The coil former of a 230 V contactor carries winding and coil terminals. Datum, mm: x back from the product's front, y across along the coil's axis, z up from mid-height.

- Core leg 11 (x) by 10 (z), centred x 39.8, z 0. The armature's equal leg slides in from −y.
- Length available: y −5.5 to 14.5. Outer core legs start at z ±12; case floor x 51.8.
- Winding: 7,000 turns, 0.1 over enamel, plus 0.15 of tape; both leads leave toward −y.
- Terminals: screws at y −17.4, z ±17.6; plate backs x 12.5, needing support; collars 4.5 across, 0.8 high. Barbed spikes at y −18.9, z ±11.85, 1.6 by 1.5, 2.1 over barbs, end at x 31.2.
- Close case openings above and below the terminals: x 23 to 30.9, y −21.15 to −13.35, beyond |z| 21.
- Winding to 105 °C, damp air, flame-retardant.
- Yearly need: 1,000,000.

Bore and terminals must keep their places in damp air near a hot winding. PBT-GF30 V0 takes up little water and stays stiff, and injection moulding joins the coil former and its terminal supports in one piece.

The barrel is 13.6 x 12.6 mm outside. Its bore has 0.75 mm of play where the armature enters and tapers to 0.4 mm at the core's end, so the fixed leg is located and the moving one runs free. The thinnest barrel wall is 0.9 mm.

Between the cheeks there are 17.6 mm. With a build of 4.8 mm that gives 84 mm², and 7,000 turns in a square lay need 70. Slots in one cheek let the leads out, and a groove takes the start down to the barrel clear of the layers.

Two wings carry hollow towers that back the terminal plates against the screwdriver. Slots 1.8 mm wide grip the barbed spikes. A cap on each tower closes the opening in the case.

The part in CadQuery (millimetres):

```python
"""Bobbin."""

from math import radians, tan
import cadquery as cq

DRAFT = 0.5
WALL = 1.2
PLAY = 0.2
RUNNING = 0.3
PITCH = 8.7
COIL_Y = -2 * PITCH
COIL_SCREW_Z = 17.6
SEAM = 0.15
FIN_X = 23
HOUSING_X = 30.9
SHELF_X = 12.5
LEDGE_Z = 20.3
COIL_FLOOR_Z = 13.5
BASE_X = 31.2
INNER_X = 51.8
STRIP_T = 1.5
COLLAR_D = 4.5
LEG_Z = 11.1
LEG_OFF = -1.5
SPIKE_W = 1.6
STACK = 11
LEG = 10
YOKE = 5
CORE_BACK = 19.5
BOBBIN_Y, CHEEK_T, CHEEK_X, CHEEK_Z, BORE_PLAY = (-5.5, CORE_BACK - YOKE), 1.2, 12, 11.7, 0.75
BARREL = (STACK + 2.6, LEG + 2.6)
BARREL_R = 1
LEAD_W = 1.2
LEAD_DEPTH = 0.35
MAGNET_X = INNER_X - CHEEK_X
LEAD_Z = (BARREL[1] + LEAD_W) / 2 + 0.1
TOWER_W, TOWER_Z, WING_ROOT, WING_Z, CAP_Z, DIMPLE_X = 7.2, (COIL_FLOOR_Z + RUNNING, 21), (4, 11.5), 9.5, 22.9, 28.9


def about(middle, size):
    return middle - size / 2, middle + size / 2


def opened(size, depth):
    """The mouth of a drafted pocket that has this size at its floor."""
    return size + 2 * depth * tan(radians(DRAFT))


def boss(x, y, z, draft=DRAFT):
    """Extrudes the rectangle y by z from x[0] to x[1], narrowing by the draft."""
    plane = cq.Plane((x[0], sum(y) / 2, sum(z) / 2), xDir=(0, 1, 0), normal=(x[1] - x[0], 0, 0))
    return cq.Workplane(plane).rect(y[1] - y[0], z[1] - z[0]).extrude(abs(x[1] - x[0]), taper=draft)


wing_x, tower_y, root_y = BASE_X - WALL, about(COIL_Y, TOWER_W), BOBBIN_Y[0] + CHEEK_T / 2

# Upper wing with its hollow terminal tower and the cap that shows outside
bobbin = (
    cq.Workplane("YZ", origin=(wing_x, 0, 0))
    .polyline([
        (root_y, WING_ROOT[0]), (root_y, WING_ROOT[1]), (BOBBIN_Y[0], WING_ROOT[1]), (tower_y[1], LEDGE_Z - 1),
        (tower_y[1], TOWER_Z[1]), (tower_y[0], TOWER_Z[1]), (tower_y[0], WING_Z),
        (BOBBIN_Y[0] + WING_ROOT[0] - WING_Z, WING_Z), (BOBBIN_Y[0], WING_ROOT[0]),
    ])
    .close()
    .extrude(WALL)
    .union(boss((wing_x, SHELF_X), tower_y, TOWER_Z))
    .union(boss((HOUSING_X, FIN_X + PLAY), about(COIL_Y, TOWER_W + 0.1), (TOWER_Z[1] - 0.5, CAP_Z)))
    .edges(">Z")
    .fillet(0.5)
)
dimple = cq.Solid.makeCone(1.25, 0.9, 5, cq.Vector(DIMPLE_X, tower_y[0] - 0.1, CAP_Z + 1), cq.Vector(0, 1, 0))
screw_hole = (
    cq.Workplane("YZ", origin=(SHELF_X, COIL_Y, COIL_SCREW_Z))
    .circle((COLLAR_D + SEAM) / 2)
    .extrude(2)
)
bobbin = (
    bobbin.cut(cq.Workplane(obj=dimple))
    .cut(boss((BASE_X, SHELF_X + 1.5), about(COIL_Y, TOWER_W - 2), (TOWER_Z[0] + 1, TOWER_Z[1] - 0.9)))
    .cut(boss((BASE_X, FIN_X + WALL), about(COIL_Y, TOWER_W - 2), (COIL_SCREW_Z, CAP_Z - WALL)))
    .cut(screw_hole)
    .cut(boss((wing_x, BASE_X), about(COIL_Y + LEG_OFF, SPIKE_W + PLAY), about(LEG_Z + STRIP_T / 2, STRIP_T + 0.1), 0))
    .mirror("XY", union=True)
)

# Cheeks and barrel; the bore locates the core and clears the armature
for y in (BOBBIN_Y[0] + CHEEK_T / 2, BOBBIN_Y[1] - CHEEK_T / 2):
    for side in (-1, 1):
        bobbin = bobbin.union(
            boss((MAGNET_X, MAGNET_X + side * CHEEK_X), about(y, CHEEK_T), (-CHEEK_Z, CHEEK_Z))
        )
mouth = cq.Plane((MAGNET_X, BOBBIN_Y[0], 0), xDir=(1, 0, 0), normal=(0, 1, 0))
length = BOBBIN_Y[1] - BOBBIN_Y[0]
barrel = (
    cq.Workplane(mouth)
    .workplane(offset=CHEEK_T / 2)
    .rect(*BARREL)
    .extrude(length - CHEEK_T)
    .edges("|Y")
    .fillet(BARREL_R)
)
bore = cq.Workplane(mouth).rect(STACK + BORE_PLAY, LEG + BORE_PLAY).extrude(length, taper=DRAFT)
bobbin = bobbin.union(barrel).cut(bore)

# Each lead passes a slot in the cheek; a groove takes the start down to the barrel, clear of the layers
inside = BOBBIN_Y[0] + CHEEK_T
for z in (-LEAD_Z, LEAD_Z):
    bobbin = (
        bobbin.cut(boss((MAGNET_X - CHEEK_X, wing_x), (BOBBIN_Y[0], inside), about(z, LEAD_W), 0))
        .cut(boss((wing_x, MAGNET_X), about(inside, opened(2 * LEAD_DEPTH, MAGNET_X - wing_x)), about(z, LEAD_W)))
    )

result = bobbin
```
